Inside a robot joint, the motor shaft's rear end needs a bearing support that also holds the brake and the drive electronics.

- Datum: the joint's axis, and the housing shoulder that the part rests on.
- Housing bore: 86 mm. The shoulder has four M2.5 threads on a 77 mm circle, at 45° and every 90°.
- Ball bearing 15 x 24 x 5 mm, starting at the datum. A 17.5 mm spacer on the shaft passes out behind it.
- Brake behind, 44 mm across: three M2.5 screws on a 38 mm circle, at 60°, 180° and 300°. They enter 6 mm.
- Three M2.5 spacers for the circuit board on a 50 mm circle at the same angles, also entering 6 mm.
- Motor and bus leads pass at 0°, outside a radius of 20 mm.
- Brake torque 0.8 N m.
- 400 a year.

Running true matters most: the bearing must be centred in the housing, or the rotor rubs. So the part is a disc turned from 6061 bar, with the 23.99 mm bearing seat and the 85.97 mm rim as its two guiding diameters. The rim has 0.03 mm of play in the bore.

The seat is 0.01 mm tighter than the bearing, which is pressed in and so has no end play. It is 5.2 mm deep, which leaves a gap of 0.2 mm between the bearing and a lip. The lip's 21 mm hole clears the spacer. In all the disc is 6.5 mm thick, just enough for 6 mm of thread under brake and board.

A slot 10 mm wide, open at the rim, lets the leads by at 0°, between the threads. It ends 8 mm short of the bearing seat. The brake's torque is only 0.8 / 0.019 / 3 = 14 N on each screw, so aluminium threads will do. Slot and holes are milled and drilled after turning.

CAD program (OpenSCAD, mm):

```openscad
// Base rear plate. Carries the rotor's rear bearing, the brake and the board.

$fn = 192;
eps = 0.01;

FIT = 0.03;
LEAD = 0.5;
RING_GAP = 0.2;
BEARING_D = 24;  // 6802
BEARING_WIDE = 5;
BEARING_LIP = 21;
BEARING_SEAT = BEARING_D - 0.01;
REAR_PLATE = 6.5;
BOARD_PCD = 50;
NOTCH_R = 20;  // the way for the leads, in rear plate and board
NOTCH_WIDE = 10;

stator = 68;
room = 86;
brake_d = 44;
plate_pcd = (stator + room) / 2;
brake_pcd = brake_d - 6;

SCREW = 2.5;
CLEAR = 2.9;

d = room - FIT;
seat = BEARING_WIDE + RING_GAP;

module circle_of(pcd, count, start = 0) {
    for (k = [0 : count - 1])
        rotate(start + 360 * k / count)
            translate([pcd / 2, 0])
                children();
}

module lead_notch(r) {
    hull()
        for (x = [NOTCH_R + NOTCH_WIDE / 2, 2 * r - NOTCH_R + NOTCH_WIDE / 2])
            translate([x, 0])
                circle(d = NOTCH_WIDE);
}

module body() {
    rotate_extrude()
        polygon([
            [BEARING_SEAT / 2 + LEAD, 0],
            [d / 2 - LEAD, 0],
            [d / 2, LEAD],
            [d / 2, REAR_PLATE - LEAD],
            [d / 2 - LEAD, REAR_PLATE],
            [BEARING_LIP / 2, REAR_PLATE],
            [BEARING_LIP / 2, seat],
            [BEARING_SEAT / 2, seat],
            [BEARING_SEAT / 2, LEAD]
        ]);
}

difference() {
    body();
    translate([0, 0, -eps])
        linear_extrude(REAR_PLATE + 2 * eps) {
            lead_notch(room / 2);
            circle_of(plate_pcd, 4, 45) circle(d = CLEAR);
            circle_of(brake_pcd, 3, 60) circle(d = SCREW);
            circle_of(BOARD_PCD, 3, 60) circle(d = SCREW);
        }
}
```
